We need the shaft for a small winch that lowers a water probe from a survey boat; five a year.

Count along the shaft from the middle of the drum's winding, plus toward the motor. Everything on it has a 12 mm bore. Bearing rings with set screws grip it from −52.5 to −69.5 and from 50.5 to 67.5; their M4 screws press at −66.3 and 64.3. A slip ring's rotor sits between −46 and −16, also with a set screw, an M4 at −21. The drum's hub has a cross hole for a 4 mm spring pin at 19.25. The coupling to the motor takes the shaft from 70 to 86, and its M5 set screw presses at 77.

The coupling slips at 8 N m. A snagged line can pull with up to 210 N near the middle. The line comes up wet with seawater, so the winch is never really dry. The shaft must slide through all of these when the drum is changed.

Wet salt line decides the material: 316 stainless, turned from bar. Grooves and flat apart, the shaft is one diameter from end to end, 11.98 mm, so that drum, bearings, slip ring and coupling all slide over it.

With the bearings about 120 mm apart, 210 N in the middle bends it with 6.3 N m, or 37 MPa. The torque adds roughly 35 MPa of shear at the pin's hole, the weakest section. Both are low for 316.

It runs from −70 to 85, which fills both bearing rings and stops 1 mm short of the coupling's bore end. The 4 mm cross hole at 19.25 takes the drum's pin, which carries the torque there. At the coupling the M5 screw has to hold the same torque, 1.3 kN at the shaft's surface. A flat, 14 mm long and 1 mm deep, gives it a seat and keeps its burr below the round surface. The screws of the bearings and the slip ring press in three turned grooves, 5 mm wide and 0.3 mm deep, centred at −66.3, −21 and 64.3. On the full round, with only 0.01 mm of room a side, their burrs would jam in the bores when the shaft is drawn out. The grooves' sides slope at 45 degrees, so that no bore catches on them. On 11.38 mm the torque makes 28 MPa of shear in the groove at 64.3, and the snagged line 28 MPa of bending in the one at −21, so the pin's hole stays the weakest section. Both ends have 0.8 mm chamfers to lead the bores on.

The model, in CadQuery:

```python
"""Drum shaft."""

import cadquery as cq

DRUM_W = 12.5
DRUM_FLANGE = 6
DRUM_HUB_L = 14
DRUM_PIN_Z = DRUM_W / 2 + DRUM_FLANGE + DRUM_HUB_L / 2
WINCH_SHAFT = 12
WINCH_SHAFT_YS = (-70, 85)
SHAFT_FLAT = 5
SHAFT_FLAT_L = 14
GROOVE_ZS = (-66.3, -21, 64.3)  # under the set screws of bearing, slip ring and bearing
GROOVE_W = 5
GROOVE_DEEP = 0.3


def shaft_outline():
    a, b, r = *WINCH_SHAFT_YS, WINCH_SHAFT / 2 - 0.01
    half, low = GROOVE_W / 2, r - GROOVE_DEEP
    grooves = []  # they keep the screws' burrs below the round; their sides slope, so that no bore catches
    for z in GROOVE_ZS:
        grooves += [(r, z - half), (low, z - half + GROOVE_DEEP), (low, z + half - GROOVE_DEEP), (r, z + half)]
    return [(0, a), (r, a), *grooves, (r, b), (0, b)]


def make_drum_shaft():
    shaft = (
        cq.Workplane("XZ")
        .polyline(shaft_outline())
        .close()
        .revolve(360, (0, 0), (0, 1))
        .faces("<Z or >Z")
        .edges()
        .chamfer(0.8)
    )
    pin_hole = (
        cq.Workplane("YZ", origin=(0, 0, DRUM_PIN_Z))
        .circle(4 / 2)
        .extrude(WINCH_SHAFT / 2 + 1, both=True)
    )
    flat = (
        cq.Workplane("XY")
        .box(WINCH_SHAFT, WINCH_SHAFT, SHAFT_FLAT_L, centered=(True, True, False))
        .translate((SHAFT_FLAT + WINCH_SHAFT / 2, 0, WINCH_SHAFT_YS[1] - SHAFT_FLAT_L))
    )  # for the coupling's screw
    return shaft.cut(pin_hole).cut(flat)


result = make_drum_shaft()
```
